Design the top section of a steering servo, which closes the gear room and carries the whole servo in the car. Heights are from the servo's underside and x from its middle. It sits at z 23.6 on a 40 x 20.5 mm deck with a round-ended lip of 37.6 x 17.6 mm. At x 10 a 17.1 mm output wheel turns up to z 30.3. Its shaft runs in a 6 x 10 x 3 bearing from z 33.1, under a 6 x 1 O-ring, and leaves as a 5.95 mm spline. A 2 mm stop pin at 5.8 mm radius, reaching z 32.6, must be stopped 90° either side of +x. Brass inserts of 3.5 mm, 1.7 mm long with lower faces at z 32.9, hold gear pins at x -0.75 and -9.75; a 14.5 mm wheel turns at x -0.75 up to z 32.65. M2 x 16 cap screws on 35 x 15.6 mm end at z 15.6. The car's fixings are on 48 x 10 mm. A brass badge, 11.7 mm along x, 15.7 mm across and 0.3 mm thick, is glued flush into the top at x -8.2. The output sees 1.23 N m and the bearing 157 N; 1,500 a year, splashed and knocked.

Bearing, pins and stop must share one zero, so I mill the cover from 6061-T6 and cut the gear room with its seats in the first set-up. The second set-up cuts crown, boss and the tops of the tabs. It is then anodised.

The lower room, 37.7 x 17.7 mm, clears the output wheel by 0.3 mm and fits over the deck's lip. Above it a 15.2 mm wide room takes the smaller wheel. The bearing seat is 9.988 mm for a light press, with a wider bore below it so the seat starts at one level.

The stop track is 2.5 mm wide and is cut into the roof, so it needs no extra piece. The pin pushes on its ends with 1.23 / 0.0058 = 212 N.

The tabs are 2.5 mm thick and one with the cover, so the upper bearing's load reaches the car without crossing a joint. Screw heads sink just below the shoulder in 4.1 mm counterbores. Over the insert at x -0.75 the roof is 0.7 mm thick.

The part in CadQuery (millimetres):

```python
"""Gear cover."""

import math
import cadquery as cq

BODY_L, BODY_W, CORNER_R = 40, 20.5, 1.5
EDGE, LEAD_IN, BLEND = 0.15, 0.3, 0.2  # edge break, lead-in chamfer, radius at the foot of each step
BOTTOM_H, CASE_H, DECK_H, JOINT_GAP = 1.8, 18.9, 1.7, 0.4
CASE_Z0 = BOTTOM_H + JOINT_GAP
CASE_Z1 = CASE_Z0 + CASE_H
DECK_Z0 = CASE_Z1 + JOINT_GAP
DECK_Z1 = DECK_Z0 + DECK_H
COVER_Z0 = DECK_Z1 + JOINT_GAP
SHOULDER_Z, CROWN_Z, PAD_Z = 33.7, 35.3, 35.8
CROWN_W, CROWN_END_X, CROWN_BOW_R, CROWN_CORNER_R, CROWN_EDGE = 18.6, -16.1, 45, 2, 0.3
CROWN_CORNER_X = CROWN_END_X + CROWN_BOW_R - math.sqrt(CROWN_BOW_R**2 - (CROWN_W / 2) ** 2)
PAD_X, PAD_CORNER_R, SADDLE_EDGE_X = -1.2, 1.5, (-1.3, 6.5)
BOSS_STEPS = [(13.6, 37.1, 0.5), (11.6, 37.9, 0.3)]  # diameter, top, chamfer
BOSS_Z, BOSS_HOLE = BOSS_STEPS[-1][1], 6.7
TAB_SPAN, TAB_Z0, TAB_T = 54.2, 26.1, 2.5
TAB_Z1 = TAB_Z0 + TAB_T
MOUNT_X, MOUNT_Y, MOUNT_D, MOUNT_SLOT = 48, 10, 4.5, 3  # standard servo mounting pattern
BADGE_X = -8.2
BADGE_L = 12
BADGE_W = 16
BADGE_R = 1
BADGE_T = 0.3
SCREW_X, SCREW_Y = 35, 15.6
SCREW_HOLE = 2.2
COUNTERBORE_D = 4.1
COUNTERBORE_H = 2.1
CORNERS = [(i * SCREW_X / 2, j * SCREW_Y / 2) for i in (-1, 1) for j in (-1, 1)]
HEAD_Z = SHOULDER_Z - COUNTERBORE_H

MESHES = [(0.3, 10, 50), (0.3, 12, 48), (0.4, 10, 35), (0.5, 10, 33)]  # module, teeth, teeth
CENTRES = [module * (small + large) / 2 for module, small, large in MESHES]
OUTPUT_X = 10
CENTRE_X = OUTPUT_X - CENTRES[3]
MOTOR_X = CENTRE_X - CENTRES[0]
ROOM_L, ROOM_W, ROOM_Z = 37.7, 17.7, 30.8  # gear room in the cover
UPPER_ROOM_END_X, UPPER_ROOM_W, UPPER_ROOM_Z = -15.3, 15.2, 33.1
ROOF_END_X, ROOF_Z = 3.5, 34.5
INSERT_D = 3.5
INSERT_L = 1.7
INSERT_PROUD = 0.2
INSERT_BOSS_D = 5.5
COVER_SEAT_Z = UPPER_ROOM_Z - INSERT_PROUD + INSERT_L
UPPER_BEARING = (6, 10, 3)
SEAT_PRESS = 0.012
UPPER_SEAT_D = UPPER_BEARING[1] - SEAT_PRESS
UPPER_BEARING_Z = UPPER_ROOM_Z
SEAT_MOUTH_D = 10.7  # the way to the upper seat is bored wider, so that the seat begins at one level all round
SEAL_RECESS_D = 7.7
SEAL_RECESS_H = 1.3
SEAL_Z = UPPER_BEARING_Z + UPPER_BEARING[2]
TRAVEL = 90
STOP_R = 5.8
STOP_D = 2
STOP_PRESS = 0.025
TRACK_W = 2.5
TRACK_Z = 32.9


def level(z):
    return cq.Workplane("XY", origin=(0, 0, z))


def inner_edges(part, z):
    """The edges of the opening or step within the flat face at height z."""
    face = part.faces("|Z").filter(lambda f: abs(f.Center().z - z) < 0.01).val()
    return part.newObject(face.innerWires()[0].Edges())


def circle_at(part, d, z):
    return part.edges("%CIRCLE").filter(
        lambda e: abs(2 * e.radius() - d) < 0.005 and abs(e.arcCenter().z - z) < 0.005
    )


def upper_room(z0, z1):
    end = CENTRE_X + UPPER_ROOM_W / 2
    return (
        level(z0)
        .center((UPPER_ROOM_END_X + end) / 2, 0)
        .slot2D(end - UPPER_ROOM_END_X, UPPER_ROOM_W)
        .extrude(z1 - z0)
    )


def roof():
    """The hollow under the crown, round the rib that carries both pin seats."""
    height = ROOF_Z - UPPER_ROOM_Z
    return (
        upper_room(UPPER_ROOM_Z, ROOF_Z)
        .cut(level(UPPER_ROOM_Z).center(ROOF_END_X + BODY_L / 2, 0).rect(BODY_L, BODY_W).extrude(height))
        .cut(level(UPPER_ROOM_Z).slot2D(-2 * MOTOR_X + INSERT_BOSS_D, INSERT_BOSS_D).extrude(height))
        .edges("|Z")
        .edges(">X")
        .fillet(CORNER_R)
    )


def track():
    """The stop pin meets its ends at full travel."""
    half = math.radians(TRAVEL) - (TRACK_W - STOP_D - STOP_PRESS) / 2 / STOP_R
    c, s = math.cos(half), math.sin(half)
    inner, outer = STOP_R - TRACK_W / 2, STOP_R + TRACK_W / 2
    tip_x, tip_y = STOP_R * c - TRACK_W / 2 * s, STOP_R * s + TRACK_W / 2 * c
    return (
        level(ROOM_Z)
        .center(OUTPUT_X, 0)
        .moveTo(outer * c, -outer * s)
        .threePointArc((outer, 0), (outer * c, outer * s))
        .threePointArc((tip_x, tip_y), (inner * c, inner * s))
        .threePointArc((inner, 0), (inner * c, -inner * s))
        .threePointArc((tip_x, -tip_y), (outer * c, -outer * s))
        .close()
        .extrude(TRACK_Z - ROOM_Z)
    )


body_outline = cq.Sketch().rect(BODY_L, BODY_W).vertices().fillet(CORNER_R).reset()
tab_outline = (
    cq.Sketch()
    .rect(TAB_SPAN, BODY_W)
    .vertices()
    .fillet(CORNER_R)
    .reset()
    .rarray(MOUNT_X, MOUNT_Y, 2, 2)
    .circle(MOUNT_D / 2, mode="s")
    .reset()
    .rarray(TAB_SPAN, MOUNT_Y, 2, 2)
    .rect(TAB_SPAN - MOUNT_X, MOUNT_SLOT, mode="s")
    .reset()
    .clean()
)

tabs = level(TAB_Z0).placeSketch(tab_outline).extrude(TAB_T).faces(">Z").edges().chamfer(EDGE)
body = (
    level(COVER_Z0)
    .placeSketch(body_outline)
    .extrude(SHOULDER_Z - COVER_Z0)
    .faces("<Z or >Z")
    .edges()
    .chamfer(EDGE)
)
tab_blend = (
    level(TAB_Z1 - 1)
    .rect(TAB_SPAN, TAB_SPAN)
    .extrude(1)
    .union(level(TAB_Z1).placeSketch(body_outline).extrude(1))
)
tab_blend = (
    inner_edges(tab_blend, TAB_Z1)
    .fillet(BLEND)
    .intersect(level(TAB_Z0).rect(BODY_L + 3 * BLEND, BODY_W - 2 * (EDGE + BLEND)).extrude(2 * TAB_T))
)
cover = tabs.union(body).union(tab_blend)

# the raised top, bowed at the motor end and round about the output
crown = (
    level(SHOULDER_Z)
    .moveTo(OUTPUT_X, CROWN_W / 2)
    .lineTo(CROWN_CORNER_X, CROWN_W / 2)
    .threePointArc((CROWN_END_X, 0), (CROWN_CORNER_X, -CROWN_W / 2))
    .lineTo(OUTPUT_X, -CROWN_W / 2)
    .threePointArc((OUTPUT_X + CROWN_W / 2, 0), (OUTPUT_X, CROWN_W / 2))
    .close()
    .extrude(CROWN_Z - SHOULDER_Z)
    .edges("|Z")
    .edges("<X")
    .fillet(CROWN_CORNER_R)
)
cover = cover.union(crown)
cover = inner_edges(cover, SHOULDER_Z).fillet(BLEND)

# the saddle's long edges are broken; it is too narrow for a blend at the foot of pad and ring
cover = cover.cut(
    cq.Workplane("YZ", origin=(SADDLE_EDGE_X[0], 0, CROWN_Z))
    .rarray(CROWN_W, 1, 2, 1)
    .polygon(4, 2 * EDGE)
    .extrude(SADDLE_EDGE_X[1] - SADDLE_EDGE_X[0])
)

# the part of the crown that carries the badge
pad = (
    level(CROWN_Z)
    .moveTo(PAD_X, CROWN_W / 2)
    .lineTo(CROWN_CORNER_X, CROWN_W / 2)
    .threePointArc((CROWN_END_X, 0), (CROWN_CORNER_X, -CROWN_W / 2))
    .lineTo(PAD_X, -CROWN_W / 2)
    .close()
    .extrude(PAD_Z - CROWN_Z)
    .edges("|Z")
    .edges("<X")
    .fillet(CROWN_CORNER_R)
    .edges("|Z")
    .edges(">X")
    .fillet(PAD_CORNER_R)
    .faces(">Z")
    .edges()
    .chamfer(CROWN_EDGE)
)

boss = (
    level(CROWN_Z)
    .center(OUTPUT_X, 0)
    .circle(CROWN_W / 2)
    .extrude(PAD_Z - CROWN_Z)
    .faces(">Z")
    .edges()
    .chamfer(CROWN_EDGE)
)
foot = PAD_Z
for d, top, edge in BOSS_STEPS:
    step = level(foot).center(OUTPUT_X, 0).circle(d / 2).extrude(top - foot).faces(">Z").edges().chamfer(edge)
    boss = circle_at(boss.union(step), d, foot).fillet(BLEND)
    foot = top

badge = level(PAD_Z).center(BADGE_X, 0).rect(BADGE_L, BADGE_W).extrude(-BADGE_T).edges("|Z").fillet(BADGE_R)
cover = cover.union(pad).union(boss).cut(badge)

# gear rooms, stop track, bearing seat, seal recess and pin seats
cover = cover.cut(level(COVER_Z0).slot2D(ROOM_L, ROOM_W).extrude(ROOM_Z - COVER_Z0))
cover = inner_edges(cover, COVER_Z0).chamfer(LEAD_IN)
cover = cover.cut(upper_room(ROOM_Z, UPPER_ROOM_Z)).cut(roof()).cut(track())
for d, top in (
    (SEAT_MOUTH_D, UPPER_BEARING_Z),
    (UPPER_SEAT_D, SEAL_Z),
    (SEAL_RECESS_D, SEAL_Z + SEAL_RECESS_H),
    (BOSS_HOLE, BOSS_Z),
):
    cover = cover.cut(level(ROOM_Z).center(OUTPUT_X, 0).circle(d / 2).extrude(top - ROOM_Z))
cover = cover.cut(
    cq.Workplane(
        obj=cq.Solid.makeCone(
            UPPER_SEAT_D / 2 + LEAD_IN,
            UPPER_SEAT_D / 2,
            LEAD_IN,
            pnt=cq.Vector(OUTPUT_X, 0, UPPER_BEARING_Z),
        )
    )
)
cover = cover.cut(
    level(UPPER_ROOM_Z)
    .pushPoints([(CENTRE_X, 0), (MOTOR_X, 0)])
    .circle(INSERT_D / 2)
    .extrude(COVER_SEAT_Z - UPPER_ROOM_Z)
)
cover = (
    circle_at(cover, INSERT_D, UPPER_ROOM_Z)
    .add(circle_at(cover, BOSS_HOLE, BOSS_Z))
    .chamfer(EDGE)
)

cover = (
    cover.copyWorkplane(level(BOSS_Z))
    .pushPoints(CORNERS)
    .cboreHole(SCREW_HOLE, COUNTERBORE_D, BOSS_Z - HEAD_Z)
)

result = cover
```
